A fixed restriction must feed liquid R-508B from a filter drier, at up to 24 bar, into a freezer's evaporator, where it boils near -88 °C and takes up roughly 120 W in steady running. In mm as x/y/z from the centreline, the cabinet's front and the ground, it joins two downward-facing sockets of 2.3 mm bore, 10 mm deep, with mouths at -370/640/220 on the drier and -300/755/280 on the evaporator's inlet. It has the space above the deck floor at z 78, between x -430 and a heat exchanger at x -270, and will be wrapped in foam tape as one bundle; 3,000 are needed a year, and the flow is to be confirmed on test.

A long, fine bore gives the pressure drop without a valve. I start with copper tube of 2.2 mm outside and 1.0 mm bore, about 1.7 m long. The flow this gives is still to be tested, and the length can then be changed.

The two sockets are only 135 mm apart in plan, so most of the length is wound into a coil of six turns under the drier. The coil is 70 mm square between middle lines, with corners bent to 30 mm, and stands 29 mm clear of the exchanger. It falls 4 mm a turn, which leaves 1.8 mm between turns, so they do not rub, yet the coil is only about 25 mm high and can be wrapped as one bundle.

From the lowest turn the tube runs back and rises 140 mm into the evaporator's inlet. The 0.6 mm wall is ample: it is thick for so fine a bore, so the stress peaks at the bore, where 24 bar gives 2.4 × (1.1² + 0.5²) / (1.1² − 0.5²) = 3.7 MPa.

The model, in build123d:

```python
"""Second capillary. The origin is the middle of its end in the drier's socket, at -370/640/230 from the brief's datum; the axes run the same way."""

from math import cos, radians
from build123d import *

WIDTH, HEIGHT = 1030, 1980
DEPTH = 820
CLEARANCE, DECK_TOP = 75, 435
WALL = 135
SKIN = 1
SIDE, CAB_H, MID = WIDTH / 2, HEIGHT - DECK_TOP, (HEIGHT + DECK_TOP) / 2
ROOM_X, ROOM_Y, ROOM_H = SIDE - WALL, DEPTH - WALL, CAB_H - 2 * WALL
GAP = 20
DOOR_T = 105
FRONT = -GAP - DOOR_T
GUARD_Z = 640
CONSOLE_X = -290
CONSOLE_Z = 1267
TIERS = (208, 170, 178)
DECK_FRONT = -55
FLOOR_T = 3
FLOOR = CLEARANCE + FLOOR_T
COIL_X, COIL_Z, PLENUM = 275, 260, 130
PASSES = 8
PASS_PITCH = 36
COIL_Y = DECK_FRONT + PLENUM / 2
TUBE_END = COIL_X - 205
COLLARS = [PASS_PITCH * (PASSES / 2 - 0.25 - k) for k in range(PASSES)]
ROWS = [(COIL_Y + row * PASS_PITCH * cos(radians(30)), up) for row, up in ((1, 1), (0, -1), (-1, 1))]  # the middle row is turned over, which staggers it
PASS_AT = [(y, COIL_Z + up * z) for y, up in ROWS for z in COLLARS]  # the gas runs against the air
LARGE, MEDIUM, SMALL, CAPILLARY, CONDUIT = (9.5, 0.7, 20), (8, 0.7, 18), (6, 0.7, 18), (2.2, 0.6, 30), (12, 1, 30)  # d, wall, bend
COLD = (*LARGE[:2], 30)  # wider bends for the lagging
WIDE_CAPILLARY = (CAPILLARY[0], 0.5, CAPILLARY[2])  # stage one carries the heat of stage two's compressor as well
SOCKET = 10
FOOT_H = 30
COMPRESSORS, ACCUMULATORS, DRIERS = ((300, 310), (300, 640)), ((-30, 370, FOOT_H), (40, 750, FOOT_H)), ((-200, 60), (-370, 640))
SEPARATOR, EXCHANGER, TANK, RISER, LOOP_IN = (60, 490), (-180, 660), (-150, 300), (-300, 755), (-60, 60)
DRIER_TOP = 330
DRIER_L = 110
REDUCER_TOP = 310
REDUCER_L = 30
TEE_ARM, LIQUID_X, SPIRAL_W = 20, -130, 70
WRAP_FRONT, WRAP_Z, COIL_END = 120, [1680 - 140 * k for k in range(8)], 40
SUCTION, OIL_IN, DISCHARGE = (-50, 25, 262), (-50, -25, 262), (-150, 0, 122)
ACC_IN, ACC_OUT, ACC_SPARE = (-25, 0, 182), (25, 0, 182), (0, -25, 182)
SEP_IN, SEP_OUT, SEP_OIL, TANK_PORT = (-65, 0, 122), (-20, 0, 222), (20, 0, 222), (0, 0, 252)
BOIL_IN, BOIL_OUT, GAS_IN, LIQUID_OUT = (-50, -80, 182), (50, -80, 182), (50, 80, 182), (-50, 80, 182)
RIGHT, LEFT, BACK, FORE, UP, DOWN = (1, 0, 0), (-1, 0, 0), (0, 1, 0), (0, -1, 0), (0, 0, 1), (0, 0, -1)
CUT = Mode.SUBTRACT


def at(x, y, z, way=UP, across=None):
    """A place whose z points along way and whose x points along across."""
    return Plane((x, y, z), across or (BACK if way[0] else RIGHT), way).location


def port(vessel, mouth, way=UP):
    """Where a tube ends in a vessel's socket."""
    return tuple(Vector(0, 0, FLOOR) + Vector(vessel) + Vector(mouth) - Vector(way) * SOCKET)


def arch(start, end, top, *via):
    return [start, *[(*point[:2], top) for point in (start, *via, end)], end]


def conduit(first, second, depths):
    """Each end stands through a hole in a skin, which holds it while the foam rises."""
    return CONDUIT, [tuple((place * Pos(Z=-z)).position) for place, z in zip((first, first, second, second), (-SKIN, *depths, -SKIN))]


def wraps(size, *passes):
    """To and fro on the liner's three walls."""
    x, y = ROOM_X + SKIN + size[0] / 2, ROOM_Y + SKIN + size[0] / 2
    return [(*point, WRAP_Z[k]) for k in passes for point in [(x, WRAP_FRONT), (x, y), (-x, y), (-x, WRAP_FRONT)][::(-1) ** k]]


def raised(point, by):
    return (*point[:2], point[2] + by)


def spiral(drier, hand, turns):
    """Down from a drier and round a falling coil, which it leaves toward the back."""
    x, y = drier
    ring = [(x, y), (x + hand * SPIRAL_W, y), (x + hand * SPIRAL_W, y + SPIRAL_W), (x, y + SPIRAL_W)]
    return [(x, y, DRIER_TOP - DRIER_L + SOCKET), *[(*ring[k % 4], 175 - k) for k in range(4 * turns + 2)]]


BEZEL, PANEL, HOOD = [at(CONSOLE_X, FRONT, CONSOLE_Z + sum(TIERS[:k]) + h / 2, FORE) for k, h in enumerate(TIERS)]
TEE = at(*LOOP_IN, DRIER_TOP - TEE_ARM)
GROMMET_Y, GROMMET_Z, CABLE_X, CABLE_Y, PROBE_X = (120, -75), 1700, 465, 230, -440
GROMMETS = [*[at(SIDE, y, GROMMET_Z, RIGHT) for y in GROMMET_Y], PANEL * Pos(135, 10), at(CABLE_X, CABLE_Y, DECK_TOP, DOWN)]
PROBE_SEALS = [at(-ROOM_X, 330, GUARD_Z, RIGHT), at(PROBE_X, 140, DECK_TOP, DOWN)]
WRAP_TOP, UPPER, LOWER = MID + ROOM_H / 2 + SKIN + MEDIUM[0] / 2, wraps(LARGE, 0, 1, 2), wraps(LARGE, 5, 6, 7)[:-2]
TAIL, INLETS = port(ACCUMULATORS[1], ACC_IN), [port(spot, SUCTION) for spot in COMPRESSORS]
LOOP_X, LOOP_Y, LOOP_LOW, LOOP_HIGH = SIDE - 28, SKIN + LARGE[0] / 2, DECK_TOP + 28, HEIGHT - 28
TUBES = {
    # the evaporator: the bender takes 6 m, so it is four lengths whose ends slide into each other
    "Ceiling coil": (MEDIUM, [
        (*RISER, REDUCER_TOP - SOCKET), (*RISER, WRAP_TOP),
        *[(x, WRAP_FRONT + y, WRAP_TOP) for x, y in ((RISER[0], 0), (-50, 0), (-50, 480), (200, 480), (200, 0), (410, 0))],
        (410, WRAP_FRONT, WRAP_TOP - 42), (*UPPER[0][:2], WRAP_TOP - 76), raised(UPPER[0], COIL_END - SOCKET)]),
    "Wall coil": (LARGE, [raised(UPPER[0], COIL_END), *UPPER, raised(UPPER[-1], -COIL_END)]),
    "Middle coil": (MEDIUM, [raised(UPPER[-1], SOCKET - COIL_END), *wraps(MEDIUM, 3, 4), raised(LOWER[0], COIL_END - SOCKET)]),
    "Bottom coil": (LARGE, [raised(LOWER[0], COIL_END), *LOWER, (TAIL[0], *LOWER[-1][1:]), (*TAIL[:2], WRAP_Z[-1]), TAIL]),
    "Frame loop": (LARGE, [  # warm liquid keeps the gasket's seat dry
        (*LOOP_IN, DRIER_TOP - SOCKET), (*LOOP_IN, LOOP_LOW),
        *[(x, LOOP_Y, z) for x, z in ((LOOP_IN[0], LOOP_LOW), (LOOP_X, LOOP_LOW), (LOOP_X, LOOP_HIGH), (-LOOP_X, LOOP_HIGH), (-LOOP_X, LOOP_LOW), (DRIERS[0][0], LOOP_LOW))],
        (*DRIERS[0], LOOP_LOW), (*DRIERS[0], DRIER_TOP - SOCKET)]),
    "First discharge": (MEDIUM, [port(COMPRESSORS[0], DISCHARGE, LEFT), (15, COMPRESSORS[0][1], FLOOR + DISCHARGE[2]), (15, COMPRESSORS[0][1], PASS_AT[0][1]),
                                 (15, *PASS_AT[0]), (TUBE_END + SOCKET, *PASS_AT[0])]),
    "First liquid line": (MEDIUM, [(TUBE_END + SOCKET, *PASS_AT[-1]), (LIQUID_X, *PASS_AT[-1]), *[(x, y, TEE.position.Z) for x, y in (
        (LIQUID_X, PASS_AT[-1][0]), (LIQUID_X, LOOP_IN[1]), (LOOP_IN[0] - TEE_ARM + SOCKET, LOOP_IN[1]))]]),
    "First capillary": (WIDE_CAPILLARY, [*spiral(DRIERS[0], -1, 6), *arch((DRIERS[0][0] - SPIRAL_W, 500, 150), port(EXCHANGER, BOIL_IN), 305)]),
    "First return": (COLD, arch(port(EXCHANGER, BOIL_OUT), port(ACCUMULATORS[0], ACC_IN), 345)),
    # loops in the suction and oil lines take up the compressors' rocking
    "First suction": (COLD, arch(port(ACCUMULATORS[0], ACC_OUT), INLETS[0], 395, (90, ACCUMULATORS[0][1]), (90, 185), (170, 185), (170, INLETS[0][1]))),
    "Second discharge": (MEDIUM, [  # its loop before the rear vents is the desuperheater
        port(COMPRESSORS[1], DISCHARGE, LEFT), *[(x, y, FLOOR + DISCHARGE[2]) for x, y in ((120, COMPRESSORS[1][1]), (120, 795), (460, 795))],
        *[(x, y, 140) for x, y in ((460, 795), (120, 795), (120, 600), (-50, 600))],
        *[(-50, y, FLOOR + SEP_IN[2]) for y in (600, SEPARATOR[1])], port(SEPARATOR, SEP_IN, LEFT)]),
    "Second gas line": (LARGE, arch(port(SEPARATOR, SEP_OUT), port(EXCHANGER, GAS_IN), 365)),
    "Second liquid line": (COLD, arch(port(EXCHANGER, LIQUID_OUT), (*DRIERS[1], DRIER_TOP - SOCKET), 380)),
    "Second capillary": (CAPILLARY, [*spiral(DRIERS[1], 1, 6), (*RISER, 150), (*RISER, REDUCER_TOP - REDUCER_L + SOCKET)]),
    "Second suction": (COLD, arch(port(ACCUMULATORS[1], ACC_OUT), INLETS[1], 395, (430, ACCUMULATORS[1][1]), (430, 540), (330, 540), (330, INLETS[1][1]))),
    "Oil return": (SMALL, arch(port(SEPARATOR, SEP_OIL), port(COMPRESSORS[1], OIL_IN), 390, (SEPARATOR[0] + SEP_OIL[0], 430), (INLETS[1][0], 430))),
    "Tank line": (SMALL, arch(port(TANK, TANK_PORT), port(ACCUMULATORS[1], ACC_SPARE), 395)),
    "Cabinet conduit": conduit(GROMMETS[3], GROMMETS[0], (GROMMET_Z - DECK_TOP, SIDE - CABLE_X)),
    "Door conduit": conduit(*GROMMETS[1:3], (100, GROMMET_Y[1] - FRONT)),
    "Probe conduit": conduit(*PROBE_SEALS, (-ROOM_X - PROBE_X, 60)),
}


def bent_tube(size, points):
    d, wall, radius = size
    with BuildPart() as tube:
        with BuildLine() as path:
            FilletPolyline(*[Vector(p) - Vector(points[0]) for p in points], radius=radius)
        with BuildSketch(Plane((0, 0, 0), z_dir=Vector(points[1]) - Vector(points[0]))):
            Circle(d / 2)
            if wall:
                Circle(d / 2 - wall, mode=CUT)
        sweep(path=path.wire())
    return tube.part


result = bent_tube(*TUBES['Second capillary'])
```
